Thin wooden limbs hang on 2 mm pins in a small moving figure. A push-on stop is needed for the pin ends at hands, knees and pedals. Datum: the face towards the limb.

- Pins: 2.0 mm, smooth, steel at hands and knees, acetal at the pedals. Each offers at least 2.0 mm of length beyond the running play, the pedals just 2.0 mm.
- On the pedals a 2.1 mm bead follows directly after those 2.0 mm, and the stop should click in behind it.
- It must cover a 2.3 mm hole in the limb well, even if the limb tilts.
- At the inner knee only 3.4 mm is free along the pin.
- The figure may be lifted by a limb: 1 N along the pin.
- Fitted by hand, without glue, and removable.
- Up to 50 °C; 40,000 a year.

A stop that goes on by thumb and comes off again has to spring. It is injection-moulded in acetal, which stays springy and slides on wood.

The bore is 1.94 mm, 0.06 mm under the pin. At hands and knees this grip alone holds the cap, so the bore has to be moulded and gauged to ±0.035 mm. A closed ring that thick would be stiff, so a V-shaped slit opens it to one side. The slit is 0.5 mm wide at the bore, too narrow for the pin to slip out sideways, and widens by 40° to the rim. A 0.3 mm lead-in finds the pin.

I estimate a pull-off force of 13 N when new, and about 5 N with the loosest bore, against the 1 N needed. How much is left after a summer at 50 °C has to be tested.

The cap is 2 mm thick. It uses the pedal pin's full length, fits the inner knee and lets the pedal's bead close behind it. At 6.3 mm across it covers the 2.3 mm hole by 2 mm, except at the slit. The outer edge is rounded by 0.4 mm for fingers.

The part in CadQuery (millimetres):

```python
"""Small cap."""

import math
import cadquery as cq

CAP_GRIP = 0.06
LEAD_IN = 0.3
SMALL_PIN_D = 2
SMALL_CAP_D = 6.3
CAP_T = 2
CAP_EDGE_R = 0.4
SLIT_ROOT = 0.5
SMALL_SLIT_ANGLE = 40


def plain_bore(diameter, depth):
    """A bore up from z = 0, with a lead-in."""
    mouth = cq.Workplane("XY").circle(diameter / 2 + LEAD_IN).extrude(LEAD_IN, taper=45)
    return cq.Workplane("XY").circle(diameter / 2).extrude(depth).union(mouth)


diameter = SMALL_CAP_D
pin = SMALL_PIN_D
slit_angle = SMALL_SLIT_ANGLE

bore, flare = plain_bore(pin - CAP_GRIP, CAP_T), math.tan(math.radians(slit_angle / 2))
root, mouth = SLIT_ROOT / 2 - pin / 4 * flare, SLIT_ROOT / 2 + (diameter - pin / 2) * flare
slit = (
    cq.Workplane("XY")
    .polyline([(pin / 4, -root), (diameter, -mouth), (diameter, mouth), (pin / 4, root)])
    .close()
    .extrude(CAP_T)
)

result = (
    cq.Workplane("XY")
    .circle(diameter / 2)
    .extrude(CAP_T)
    .faces(">Z")
    .edges()
    .fillet(CAP_EDGE_R)
    .cut(bore)
    .cut(slit)
)
```
